This is the top of a palletizing cell's base. A cabinet and a robot pedestal, which can put 1,200 N m into it, are bolted on, and pallets are pushed against its long sides, 375 mm from the centre line. Measured from the cell's front edge, it joins two cross tubes at x = 63.5 and 1,425 mm, flush with their tops 140 mm above the floor. A threaded plate beneath takes M12 at x = 780 ± 150, y = ±140, and M8 at x = 130, 560 and 1,040, y = ±179, and at x = 195 and 535, y = ±130. Pallet truck forks, 160 mm wide and 85 high, enter from the side at x = 472 and 997, under rails 97 mm above the floor. Sensors look out sideways at x = 1,350, 113 mm above the floor; their cables rise at x = 125, y = 0. We need 300 a year.

The sides have to stop pallets and the top has to spread a pedestal's load, so one folded plate does both. I take 4.76 mm S235, laser-cut with all its screw holes and a 32 mm cable hole, then folded and welded in. The threads are in the plate below, so the deck needs only clearance holes, 13.5 and 9 mm.

Each side is 54 mm deep at the ends, which covers the sensor's height. Over the forks it is only 29 mm deep, so its edge is 111 mm above the floor, higher than the rails. These lanes are 209 and 207 mm wide and leave at least 18 mm beside a fork. Between them the side drops 130 mm, to 10 mm above the floor. Except in the lanes, a 24 mm lip is folded inward, which stiffens the edge that the pallets knock against. The 18 mm sensor windows are drilled after folding, so that they sit true to the finished top.

CAD program (build123d, mm):

```python
"""Deck. x runs from the cell's front edge and y from its centre line; z = 0 is the deck's top, 140 mm above the floor."""

import math
from typing import NamedTuple
from build123d import *

PITCH = {3: 0.5, 4: 0.7, 5: 0.8, 6: 1, 8: 1.25, 10: 1.5, 12: 1.75, 16: 2, 20: 1.5}
CLEARANCE = {3: 3.4, 4: 4.5, 5: 5.5, 6: 6.6, 8: 9, 10: 11, 12: 13.5, 16: 17.5}
EDGE_BREAK = 0.3
ARM_X = 780
DECK_Z, DECK_END, DECK_WIDTH, DECK_T, DECK_R = 140, 1425, 750, 4.76, 6
SKIRT, NOTCH, APRON, LIP = 54, 29, 130, 24
FORK_NOTCHES = ((374, 583), (889, 1096))
FRONT_TUBE = (63.5, 53.975, 6.35)
SENSOR_X = 1350
SENSOR_Z = 113
DECK_CABLE = (125, 0)
SENSOR_WINDOW = 18
COLUMN_SCREWS = (150, 140)
CABLE_HOLE = 32
FLOOR_SCREWS = [(x, y) for x in (130, 560, 1040) for y in (-179, 179)]
CONTROLLER_X = 365
CONTROLLER_SCREWS = (170, 130)


class Bore(NamedTuple):
    """A drilled hole. depth is that of the full diameter; a blind one ends in the drill's point."""
    at: tuple
    along: tuple
    d: float
    depth: float
    tapped: bool = False
    blind: bool = False
    sink: float = 0  # countersink across
    reamed: bool = False

    core = property(lambda h: round(h.d - PITCH[h.d] + 0.01, 1) if h.tapped else h.d)
    drilled_depth = property(lambda h: h.depth + (3 * PITCH[h.d] if h.tapped and h.blind else 0))


UP = (0, 0, 1)
DOWN = (0, 0, -1)


def tan(a): return math.tan(math.radians(a))


def corners(x, y): return [(i * x, j * y) for i in (-1, 1) for j in (-1, 1)]


def facing(at, way): return Plane(at, z_dir=way).location


def drill(bores):
    """Cuts holes; threads are plain, at the major diameter."""
    cutters = []
    for h in bores:
        mouth = [(h.sink + 2, -1), (h.d, (h.sink - h.d) / 2)] if h.sink else [(h.d, -1)]
        end = [(h.core, h.depth), (h.core, h.drilled_depth)] if h.tapped and h.blind else []
        tip = h.drilled_depth + (h.core / 2 / tan(59) if h.blind else 0)
        section = Face(Wire.make_polygon([(d / 2, 0, z) for d, z in [(0, -1), *mouth, (h.d, h.depth), *end, (0, tip)]]))
        cutters.append(Solid.revolve(section, 360, Axis.Z).moved(facing(h.at, h.along)))
    add(cutters, mode=Mode.SUBTRACT)


def cut_edges(sheet, thickness):
    """The edges that a sheet's outline and openings leave on its two sides, without the round holes."""
    cuts = [f for f in sheet.faces().filter_by(GeomType.PLANE) if 2 * f.area / f.outer_wire().length < thickness]
    return ShapeList(e for f in cuts for e in f.edges() if abs(e.length - thickness) > 0.01)


def bent_strip(line, thickness, radius):
    """The section of a bent sheet: line is its outside, which turns clockwise round corners of that outer radius."""
    points = [Vector(p) for p in line]
    normals = [(b - a).normalized().cross(Vector(UP)) for a, b in zip(points, points[1:])]
    mitres = [normals[0], *((a + b) / (1 + a.dot(b)) for a, b in zip(normals, normals[1:])), normals[-1]]
    inner = [p + m * thickness for p, m in zip(points, mitres)]
    with BuildSketch() as strip:
        Polygon(*inner, *reversed(points), align=None)
        for bends, r in ((points[1:-1], radius), (inner[1:-1], radius - thickness))[::-1]:
            fillet([v for v in strip.vertices() if any((Vector(v) - p).length < 1e-4 for p in bends)], r)
    return strip.sketch


COLUMN_BOLTS = [(ARM_X + x, y) for x, y in corners(*COLUMN_SCREWS)]
CONTROLLER_BOLTS = [(CONTROLLER_X + x, y) for x, y in corners(*CONTROLLER_SCREWS)]
DECK_BOLTS = [(at, 12) for at in COLUMN_BOLTS] + [(at, 8) for at in FLOOR_SCREWS + CONTROLLER_BOLTS]


def sensor_windows():
    return [Bore((SENSOR_X, side * DECK_WIDTH / 2, SENSOR_Z - DECK_Z), (0, -side, 0), SENSOR_WINDOW, DECK_T + 1) for side in (-1, 1)]


finished = True

half, (front, rear) = DECK_WIDTH / 2, FORK_NOTCHES
stretches = [(FRONT_TUBE[0], front[0], SKIRT), (*front, NOTCH), (front[1], rear[0], APRON), (*rear, NOTCH), (rear[1], DECK_END, SKIRT)]
with BuildPart() as deck:
    for x0, x1, drop in stretches:
        side = [(half, 0), (half, -drop)] + [(half - LIP, -drop)] * (drop != NOTCH)
        section = bent_strip([(-y, z) for y, z in reversed(side)] + side, DECK_T, DECK_R + DECK_T)
        extrude(Plane.YZ.offset(x0) * section, x1 - x0, dir=(1, 0, 0))
    drill([Bore((*at, 0), DOWN, CLEARANCE[thread], DECK_T + 1) for at, thread in DECK_BOLTS] + [Bore((*DECK_CABLE, 0), DOWN, CABLE_HOLE, DECK_T + 1)])
    if finished:
        chamfer(cut_edges(deck, DECK_T), EDGE_BREAK)
        drill(sensor_windows())

result = deck.part
```
